Lever that swings one finger of a pneumatic gripper; 2,000 a year. Datum: centre of its pivot, jaw hanging straight; x outward, z up.

- Pivot pin: 5.97 mm, across the jaw, between cheeks 12 mm apart. A loose bearing disc, 7.7 mm across and 1.5 thick, goes on each side after the jaw is in place.
- Drive: a round steel knuckle of 3.95 mm on the line x -10.7, moving up and down 4.4 mm. It swings the jaw from 3° inward to 20° outward. With the jaw straight, the knuckle stands at z 1.6. The jaw must pull off it sideways.
- Crossbar: carries the knuckle on its end and moves with it. Its neck stands at x -12.8. Over the arm its hub reaches out to x -10.5, from 5.7 to 8 mm above the knuckle's middle, and the hub's underside falls at 30° to the neck. The arm must clear both through the whole swing.
- Housing: slot floor at z 12; outer side at x 4.5.
- Finger: seat at x 4.5, M4 screws at z -9.5 and -21.5, 3 mm dowel at z -15.5, shoulder at z -25.5.
- Load: 383 N at the knuckle, against 83 N outward at z -50.5.
- Greased; millions of cycles.

The pivot and the drive must be hard, while the part that holds the finger should stay tough. 16MnCr5 allows both: it is milled soft, case-hardened only round the pivot and mouth, then ground.

The mouth is an open slot 4.0 mm wide, tilted 8.6° so that its middle line points at the knuckle. Its flanks run 0.9 mm past the farthest contact.

The jaw is 9.9 mm wide. Each side has a seat 0.5 mm deep and 7.8 mm wide, open outward, so the discs slide in late and stop on the pin's axis. With two discs, 0.1 mm of side play remains.

Outside the 6 mm bore the heel keeps 1.5 mm of steel. A pin load of 410 N over 8.9 × 1.5 mm is 31 N/mm². The tang is 4.5 mm thick. If it had to carry the finger's moment alone at the upper screw hole, 3.4 N m, it would see about 170 N/mm².

CAD program (build123d, mm):

```python
"""Base jaw. Origin: the middle of the pivot bore."""

from math import atan, degrees, radians, sqrt, tan
from build123d import *

EDGE = 0.3  # broken edges and the mouths of small holes
REAM_STOCK, REAM_RUN = 0.2, 0.6  # a blind dowel hole is drilled so much smaller and deeper
PIVOT_D = 6
CLOCK_D = 3
STROKE = 4.4
LEVER = 10.7  # from a pivot to the middle of the crossbar's end
MOUTH_W = 4
SHUT_ANGLE = 3
JAW_W, JAW_T, JAW_HEEL, JAW_L, JAW_ROOT_R = 9.9, 4.5, 9, 25.5, 2.2
ARM_UNDER, ARM_FLAT, ARM_TIP_UNDER = 5.5, 5.5, 3.4
ARM_R = 12.5  # the mouth's flanks run 0.9 past the knuckle's farthest contact
ARM_TIP_OVER, ARM_SHOULDER, MOUTH_ROOT = 5.2, 3, 10  # the mouth's root holds grease
JAW_CORNER_R = 0.4
FINGER_SCREWS = (9.5, 21.5)
JAW_SINK, JAW_SINK_ANGLE = 0.6, 120  # shallow, to leave 4 of thread
CLOCK_IN_JAW = 2.5
SHIM_SEAT_D, SHIM_SEAT_DEPTH = 7.8, 0.5  # open outward: each shim slides in beside the fitted jaw, and the round end stops it on the pin's axis
HALF_SWING = degrees(atan(STROKE / 2 / LEVER))
MOUTH_ANGLE = HALF_SWING - SHUT_ANGLE
FINGER_DOWEL = sum(FINGER_SCREWS) / 2


class ChamferedHole(BasePartObject):
    """A flat-bottomed hole whose mouth is chamfered by the given width."""

    def __init__(self, diameter, depth, width=EDGE, angle=90):
        r, drop = diameter / 2, width / tan(radians(angle / 2))
        section = Wire.make_polygon([(0, 0, width), (r + width, 0, width), (r + width, 0, 0), (r, 0, -drop), (r, 0, -depth), (0, 0, -depth)])
        super().__init__(Solid.revolve(Face(section), 360, Axis.Z), mode=Mode.SUBTRACT)


class DowelHole(BasePartObject):
    """A blind hole that is drilled flat, chamfered, and reamed to H7 over the given depth."""

    def __init__(self, diameter, depth):
        r, drilled, floor = diameter / 2, (diameter - REAM_STOCK) / 2, -depth - REAM_RUN
        section = Wire.make_polygon([(0, 0, 0), (r + EDGE, 0, 0), (r, 0, -EDGE), (r, 0, -depth), (drilled, 0, -depth), (drilled, 0, floor), (0, 0, floor)])
        super().__init__(Solid.revolve(Face(section), 360, Axis.Z), mode=Mode.SUBTRACT)


def jaw_outline(mouth_w=MOUTH_W):
    """A heel round the pivot, a tang for the finger, and an arm with an open mouth for the crossbar."""
    lip_under, lip_over = ((-sqrt(ARM_R**2 - z**2), z) for z in (-ARM_TIP_UNDER, ARM_TIP_OVER))
    with BuildSketch() as outline:
        with BuildLine():
            Polyline(lip_under, (-ARM_FLAT, -ARM_UNDER), (0, -ARM_UNDER), (0, -JAW_L), (JAW_T, -JAW_L), (JAW_T, JAW_HEEL), (-ARM_SHOULDER, JAW_HEEL), lip_over)
            ThreePointArc(lip_over, (-ARM_R, 0), lip_under)
        make_face()
        with Locations(Rot(Z=-MOUTH_ANGLE) * Pos(-MOUTH_ROOT - ARM_R / 2, 0)):
            SlotCenterToCenter(ARM_R, mouth_w, mode=Mode.SUBTRACT)
        root = outline.vertices().sort_by_distance((0, -ARM_UNDER, 0))[0]
        corners = [v for v in outline.vertices() if v != root and abs(Vector(v).length - sqrt(MOUTH_ROOT**2 + (mouth_w / 2) ** 2)) > 0.01]
        fillet(corners, JAW_CORNER_R)
        fillet(outline.vertices().sort_by_distance((0, -ARM_UNDER, 0))[0], JAW_ROOT_R)
    return outline.sketch


with BuildPart() as jaw:
    extrude(Plane.XZ * jaw_outline(), JAW_W / 2, both=True)
    chamfer(jaw.edges().group_by(Axis.Y)[0] + jaw.edges().group_by(Axis.Y)[-1], EDGE)
    for side in (-1, 1):
        face = Plane((0, side * JAW_W / 2, 0), x_dir=(1, 0, 0), z_dir=(0, side, 0))
        with BuildSketch(face):
            with Locations((JAW_T, 0)):
                SlotCenterToCenter(2 * JAW_T, SHIM_SEAT_D)
        extrude(amount=-SHIM_SEAT_DEPTH, mode=Mode.SUBTRACT)
        with Locations(face.offset(-SHIM_SEAT_DEPTH)):
            ChamferedHole(PIVOT_D, JAW_W, EDGE / 2)
    with Locations(Plane((JAW_T, 0, -FINGER_DOWEL), z_dir=(1, 0, 0))):
        DowelHole(CLOCK_D, CLOCK_IN_JAW)
    for down in FINGER_SCREWS:
        with Locations(Plane((JAW_T, 0, -down), z_dir=(1, 0, 0))):
            ChamferedHole(4, JAW_T, EDGE / 2)
        with Locations(Plane((0, 0, -down), z_dir=(-1, 0, 0))):
            ChamferedHole(4, JAW_T, JAW_SINK, JAW_SINK_ANGLE)

result = jaw.part
```
